- Protects the keyed shaft end of an actuator in a plain carton. The customer pulls it off by hand, without tools.
- Shaft: 12 mm g6, standing 36.5 mm clear of a 25 mm pilot.
- Key: 4 mm wide, from 5 to 25 mm behind the shaft's tip. Its top is 7.5 mm from the shaft's axis.
- The ground surface must not be scratched, and nothing may be left on it.
- It must stay on when the carton is shaken or dropped.
- Needed: 20,000 a year, thrown away after one use.

Soft LDPE can't mark a ground shaft and gives enough to grip it. The sleeve is injection moulded, 38 mm long, with a wall of only 0.8 mm, since it is thrown away.

The key sticks out on one side only. So the sleeve's 16 mm outside is set 0.8 mm off the shaft's axis, towards the key, which needs less diameter than a centred sleeve.

Six ribs at the closed end are centred on the shaft instead. They reach over the last 4.5 mm of the shaft, beyond the key, and narrow to 11.8 mm to grip it. The tip stops short of the closed end, which leaves a few millimetres to give way in a fall.

Nine rings outside, 0.2 mm high, give fingers a hold. Half a degree of taper inside lets the mould's core slide free.

The part in build123d (millimetres):

```python
"""Shipping sleeve. z runs along its own axis from the open mouth, and the key lies toward +y.

The shaft's axis is at y = -0.8, and its tip at z = 33.5.
"""

from math import radians, tan
from build123d import *

CHAMFER = 0.5
LEAD_IN = 0.3
SLEEVE_D, SLEEVE_WALL, SLEEVE_DRAFT, SLEEVE_R = 16, 0.8, 0.5, 1.2
SLEEVE_L, SLEEVE_CROWN = 38, 0.3
SLEEVE_LIFT = 0.8
GRIP_D, GRIP_L, GRIP_RIBS = 11.8, 9, 6
RINGS, RING_FIRST, RING_PITCH, RING_W, RING_H = 9, 3, 1.5, 1, 0.2


def turned(points):
    """A solid of revolution about z through (diameter, z) points."""
    with BuildPart() as solid:
        with BuildSketch(Plane.XZ):
            Polygon(*[(d / 2, z) for d, z in points], align=None)
        revolve(axis=Axis.Z)
    return solid.part


def sleeve_room():
    """Wide over the key, with ribs at the closed end that grip the shaft's tip."""
    mouth, floor, first = SLEEVE_D / 2 - SLEEVE_WALL, SLEEVE_L - SLEEVE_R, SLEEVE_L - GRIP_L
    grip = turned([(0, first), (GRIP_D + 2 * CHAMFER, first), (GRIP_D, first + 2 * CHAMFER),
                   (GRIP_D - 2 * GRIP_L * tan(radians(SLEEVE_DRAFT)), floor), (0, floor)])
    with BuildPart() as ribs:
        with BuildSketch(Plane.YX.offset(-floor)), PolarLocations(mouth, GRIP_RIBS, start_angle=180 / GRIP_RIBS):
            Rectangle(mouth, SLEEVE_WALL)
        extrude(amount=floor - first, taper=2 * SLEEVE_DRAFT)
        add(grip, mode=Mode.SUBTRACT)
    with BuildPart() as room:
        with BuildSketch():
            Circle(mouth)
        extrude(amount=floor, taper=SLEEVE_DRAFT)
        Cone(mouth + LEAD_IN, mouth - LEAD_IN, 2 * LEAD_IN, align=(Align.CENTER, Align.CENTER, Align.MIN))
        with Locations((0, -SLEEVE_LIFT, 0)):
            add(ribs.part, mode=Mode.SUBTRACT)
    return room.part


room = sleeve_room()
with BuildPart() as sleeve:
    with BuildSketch(Plane.XZ) as profile:
        shoulder = SLEEVE_L - SLEEVE_CROWN
        Polygon((0, 0), (SLEEVE_D / 2, 0), (SLEEVE_D / 2 - shoulder * tan(radians(SLEEVE_DRAFT)), shoulder), (0, SLEEVE_L), align=None)
        fillet(profile.vertices().sort_by(Axis.Y)[-2], SLEEVE_R)
    revolve(axis=Axis.Z)
    # Grip rings
    bead = (RING_W**2 / 4 + RING_H**2) / (2 * RING_H)
    heights = [SLEEVE_L - RING_FIRST - k * RING_PITCH for k in range(RINGS)]
    with BuildSketch(Plane.XZ):
        with Locations(*[(SLEEVE_D / 2 - z * tan(radians(SLEEVE_DRAFT)) + RING_H - bead, z) for z in heights]):
            Circle(bead)
    revolve(axis=Axis.Z)
    add(room, mode=Mode.SUBTRACT)

result = sleeve.part
```
